- Outer cover for the right-hand track drive of a pool cleaner. It also holds the right ends of both axles.
- Datum: floor, midway between the axles; (rear,up) in mm, Z outward from the machine's centre plane.
- Axles: 5.9 mm, at (±77.5,31), ending at Z112.5. They are fixed at their far ends, and must slide out of this part when it is removed.
- Frame posts: 8 mm, tops at Z107, at (±50,50) and (19,127), each with a pilot hole for a 3.5 mm screw.
- Wheels turn up to Z106; the lower wheels' bush flanges end at Z106.2.
- The top wheel is recessed within R46 of (19,127). A loose 16 mm thrust washer on the post, its outer face at Z104.7, holds the wheel on; this part must keep the washer there.
- The track runs round the cover: inner face R51.5 about (19,127) and R25 about the axles, outer edge at Z110.
- Load: 45 N of flooded cleaner on four axle ends, about 11 N each. The track, with 8 N in its band, pulls each end toward the other axle and up with another 13 to 14 N. Together that is about 22 N an end, plus knocks.
- Sun and chlorinated water; 20,000 a year.

The cover has to sit inside a moving track and still support two axles. Its flange is 2.5 mm thick, from Z107, and follows the wheels at R50 and R23.5, which leaves at least 1.5 mm to the track and 1 mm to the wheels as they stand. The lower wheels can float out 0.8 mm, until their bush flanges meet the bosses round the axle seats; that still leaves 0.2 mm.

It is injection moulded in ASA, which keeps its colour and toughness in the sun. Everything draws along Z.

- The middle rises as a dome to Z124.5 with a wall of about 2.5 mm; a curved shell resists knocks better than a flat plate.
- Each axle slides into a 6.05 mm blind seat, 5.5 mm deep on the axle, with 0.8 mm spare beyond its end. Closed caps cover the ends.
- Sockets of 8.2 mm drop 2 mm over the frame posts and take side load off the screws. The top one reaches into the top wheel's recess and ends 0.3 mm from the thrust washer, which it keeps on the post.
- Three screws sit in deep wells, so no head stands proud to scratch a wall. With those out, the cover pulls straight off.

The part in FreeCAD (millimetres):

```python
"""Right cover."""

import math
import FreeCAD as App
import Part
from FreeCAD import Vector

DRAFT = 0.6
WALL = 2.5
LEAD = 0.4  # lead-in of bores and spigots
UP = Vector(0, 0, 1)


def polar(centre, radius, angle):
    return centre + Vector(radius * math.cos(math.radians(angle)), radius * math.sin(math.radians(angle)), 0)


def heading(start, end):
    return math.degrees(math.atan2(end.y - start.y, end.x - start.x))


def corner(a, b, opposite):
    """The angle between the sides a and b of a triangle."""
    return math.degrees(math.acos((a * a + b * b - opposite * opposite) / (2 * a * b)))


AXLE_HEIGHT = 31
WHEELBASE = 155
FRONT, REAR = Vector(-WHEELBASE / 2, AXLE_HEIGHT, 0), Vector(WHEELBASE / 2, AXLE_HEIGHT, 0)
TOP = Vector(19, 127, 0)
TRACK_MID = 92
WHEEL_WIDTH = 28
WHEEL_OUT = TRACK_MID + WHEEL_WIDTH / 2
CLEAR = 3.9
HEAD_ROOM = 7.6
SOCKET = 11.6
SOCKET_BORE = 8.2
SOCKET_DEPTH = 2
SHAFT = 5.9
SLIP = 0.15
BIG_BUSH = (6, 8, 12, 1)
COVER_SCREWS = [Vector(-50, 50, 0), Vector(50, 50, 0)]
COVER_IN = WHEEL_OUT + 1
COVER_OUT = COVER_IN + WALL
POST_TOP = COVER_IN
COVER_TOP_R, COVER_LOBE_R, COVER_WAIST = 50, 23.5, (20.5, 18)
NOTCH_R, NOTCH_TOP = 54, 18.5
FIELD_TOP_R, FIELD_LOBE_R, FIELD_HOLLOWS, FIELD_SLOPE, FIELD_ROUND = 42, 18, (380, 300, 450), 45, 6
DOME = Vector(6, 80, 0)
DOME_TOP, DOME_KNEE, DOME_EDGE = 124.5, (60, 118.5), (120, 112.5)  # radius, height
CAP_D, CAP_TOP, TOP_RECESS, TOP_RECESS_AT = 15.5, 115.5, 15, 117
WELL_ROUND = 1
CAP_SEAM = (0.8, 0.7)  # width and depth of the groove round each cap
AXLE_END = 112.5
ROLLER_PLAY = 0.8


def above(shape, height):
    """The edges that lie wholly above the height."""
    return [e for e in shape.Edges if all(v.Z > height for v in e.Vertexes)]


def turned(profile, centre):
    """The profile (radius, height) turned about Z."""
    points = [centre + Vector(radius, 0, height) for radius, height in profile]
    return Part.Face(Part.makePolygon(points + points[:1])).revolve(centre, UP, 360)


def post(centre, diameter, root, tip, taper=DRAFT):
    """A round boss or core pin that has its diameter at the tip and widens toward the root."""
    radius = diameter / 2
    return turned([(0, root), (radius + abs(tip - root) * math.tan(math.radians(taper)), root), (radius, tip), (0, tip)], centre)


def bore(centre, diameter, mouth, floor, lead=LEAD):
    """A straight seat or pin hole with a lead-in at its mouth."""
    way, radius = math.copysign(1, floor - mouth), diameter / 2
    return turned([(0, mouth), (radius + lead, mouth), (radius, mouth + way * lead), (radius, floor), (0, floor)], centre)


def flange_outline():
    """Lobes over the wheels, waisted sides and a notch in the lower edge."""
    circles = [(TOP, COVER_TOP_R), (FRONT, COVER_WAIST[0]), (REAR, COVER_WAIST[1])]
    # Outward directions of the left, lower and right sides
    left, below, right = [heading(a, b) - math.degrees(math.acos((p - q) / (b - a).Length))
                          for (a, p), (b, q) in zip(circles, circles[1:] + circles[:1])]

    def lobe(axle, waist, start, end):
        swing = math.degrees(math.acos((waist + 30) / (COVER_LOBE_R + 30)))
        first, last = start - swing, end + swing
        return [
            (polar(axle, COVER_LOBE_R + 30, first), 30, start + 180, -swing),
            (axle, COVER_LOBE_R, first, (last - first) % 360),
            (polar(axle, COVER_LOBE_R + 30, last), 30, last + 180, -swing),
        ]

    notch = Vector(0, NOTCH_TOP - NOTCH_R, 0)
    reach = (notch - polar(FRONT, COVER_WAIST[0], below)).dot(polar(Vector(), 1, below))
    swing = math.degrees(math.acos((reach + 8) / (NOTCH_R + 8)))
    # Centre, radius, start angle and sweep
    arcs = [
        (TOP, COVER_TOP_R, right, (left - right) % 360),
        *lobe(FRONT, COVER_WAIST[0], left, below),
        (polar(notch, NOTCH_R + 8, below + 180 + swing), 8, below, swing),
        (notch, NOTCH_R, below + 180 + swing, -2 * swing),
        (polar(notch, NOTCH_R + 8, below + 180 - swing), 8, below - swing, swing),
        *lobe(REAR, COVER_WAIST[1], below, right),
    ]
    points = [[polar(centre, radius, start + sweep * part) for part in (0, 0.5, 1)] for centre, radius, start, sweep in arcs]
    edges = []
    for arc, following in zip(points, points[1:] + points[:1]):
        edges.append(Part.Arc(*arc).toShape())
        if (following[0] - arc[2]).Length > 1e-6:
            edges.append(Part.makeLine(arc[2], following[0]))
    return Part.Wire(edges)


def field_outline(grow, height):
    """The cover's raised field: a lobe over each wheel, and hollow sides between them.

    Gives the centre and three points of each arc, anticlockwise about its centre."""
    lobes = [(FRONT, FIELD_LOBE_R + grow), (REAR, FIELD_LOBE_R + grow), (TOP, FIELD_TOP_R + grow)]
    sides = []
    for (a, p), (b, q), hollow in zip(lobes, lobes[1:] + lobes[:1], FIELD_HOLLOWS):
        radius = hollow - grow
        centre = polar(a, p + radius, heading(a, b) - corner((b - a).Length, p + radius, q + radius))
        sides.append((centre, [centre + (target - centre).normalize() * radius for target in (b, (a + b) * 0.5, a)]))
    arcs = []
    for k, (centre, radius) in enumerate(lobes):
        start, end = sides[k - 1][1][0], sides[k][1][2]
        arcs.append((centre, [start, polar(centre, radius, heading(start, end) - 90), end]))
        arcs.append(sides[k])
    return [(centre, [point + UP * height for point in points]) for centre, points in arcs]


def field(grow, base, top):
    """The raised field with its sloping edge."""
    foot = field_outline(grow, base)
    head = field_outline(grow - (top - base) * math.tan(math.radians(FIELD_SLOPE)), top)
    faces = [Part.Face(Part.Wire([Part.Arc(*points).toShape() for _, points in arcs])) for arcs in (foot, head)]
    for (centre, low), (_, high) in zip(foot, head):
        sweep = (heading(centre, low[2]) - heading(centre, low[0])) % 360
        faces.append(Part.makeLine(low[0], high[0]).revolve(centre, UP, sweep))
    shell = Part.makeShell(faces)
    shell.sewShape()
    return Part.makeSolid(shell)


def crown(depth, base):
    """A round crown that flares out to the lobes, lowered by the depth."""
    rise = DOME_TOP - DOME_KNEE[1]
    radius = (DOME_KNEE[0] ** 2 + rise ** 2) / (2 * rise)
    half = math.asin(DOME_KNEE[0] / radius) / 2
    crest = (radius * math.sin(half), DOME_TOP - radius * (1 - math.cos(half)))
    # The flare is the crest turned half round about the knee
    flare = (2 * DOME_KNEE[0] - crest[0], 2 * DOME_KNEE[1] - crest[1])
    a, b, c, d, e = [DOME + Vector(r, 0, h - depth) for r, h in ((0, DOME_TOP), crest, DOME_KNEE, flare, DOME_EDGE)]
    rest = Part.makePolygon([e, DOME + Vector(DOME_EDGE[0], 0, base), DOME + Vector(0, 0, base), a])
    profile = Part.Wire([Part.Arc(a, b, c).toShape(), Part.Arc(c, d, e).toShape(), *rest.Edges])
    return Part.Face(profile).revolve(DOME, UP, 360)


def dome(depth):
    """The cover's pillow: a crown that flares out to the lobes, within the field's sloping edge. With depth, a skin so far inside it."""
    base, top = COVER_OUT - depth - 0.5, DOME_TOP - depth
    grow = 0.5 - depth * math.tan(math.radians(FIELD_SLOPE / 2))
    pillow = crown(depth, base).common(field(grow, base, top + 0.2))
    slopes = [f for f in pillow.Faces if isinstance(f.Surface, Part.Cone)]
    return pillow.makeFillet(FIELD_ROUND - depth, [e for f in slopes for e in above(f, base + 1)])


def make_cover():
    # Flange: lobes over the wheels, waisted sides and a notch in the lower edge
    flange = Part.Face(flange_outline()).extrude(UP * WALL)
    flange.translate(UP * COVER_IN)
    flange = flange.makeFillet(1.2, above(flange, COVER_OUT - 0.1))

    # The pillow, and caps with a rounded edge over the axle ends
    screws, axles = COVER_SCREWS + [TOP], (FRONT, REAR)
    caps = []
    for axle in axles:
        cap = post(axle, CAP_D, COVER_IN, CAP_TOP, taper=3)
        caps.append(cap.makeFillet(0.8, above(cap, CAP_TOP - 0.1)))
    pillow, skin = dome(0), dome(CAP_SEAM[1])
    for axle in axles:
        pillow = pillow.cut(post(axle, CAP_D + 2 * CAP_SEAM[0] + 0.3, DOME_TOP, COVER_OUT, taper=1).cut(skin))
    cover = flange.fuse(pillow)
    for cap in caps:
        cover = cover.fuse(cap)

    # The room inside, round the axle seats and screw wells
    room = dome(WALL).cut(post(TOP, TOP_RECESS + 4, DOME_TOP, TOP_RECESS_AT - WALL))
    for axle in axles:
        room = room.cut(post(axle, BIG_BUSH[2], CAP_TOP, COVER_IN - SOCKET_DEPTH))
    cover = cover.cut(room)
    # The screw posts end halfway into the wall
    inside = crown(WALL / 2, COVER_IN - SOCKET_DEPTH - 1)
    for at in screws:
        cover = cover.fuse(post(at, SOCKET, DOME_TOP, COVER_IN - SOCKET_DEPTH).common(inside))
    sockets = [bore(at, SOCKET_BORE, COVER_IN - SOCKET_DEPTH, POST_TOP) for at in screws]
    # The axles are pressed into the left cover and slip into the right one, so that either comes off by its three screws
    seats = [bore(axle, SHAFT + SLIP, COVER_IN, AXLE_END + ROLLER_PLAY) for axle in axles]
    for tool in screw_wells() + sockets + seats:
        cover = cover.cut(tool)

    # The screw wells' rims are rounded
    mouths = [(at, HEAD_ROOM) for at in COVER_SCREWS] + [(TOP, TOP_RECESS)]
    rims = [
        e for e in above(cover, COVER_OUT)
        if any(math.hypot(v.X - at.x, v.Y - at.y) < diameter / 2 + 1 for at, diameter in mouths for v in e.Vertexes[:1])
        and isinstance(e.Curve, Part.BSplineCurve)
    ]
    return cover.makeFillet(WELL_ROUND, rims)


def screw_wells():
    wells = []
    for at in COVER_SCREWS + [TOP]:
        wells.append(post(at, HEAD_ROOM, DOME_TOP, POST_TOP + WALL, taper=1))
        wells.append(post(at, CLEAR, POST_TOP + WALL, POST_TOP, taper=0))
    wells.append(post(TOP, TOP_RECESS, DOME_TOP, TOP_RECESS_AT, taper=3))
    return wells


result = make_cover()
Part.show(result)
```
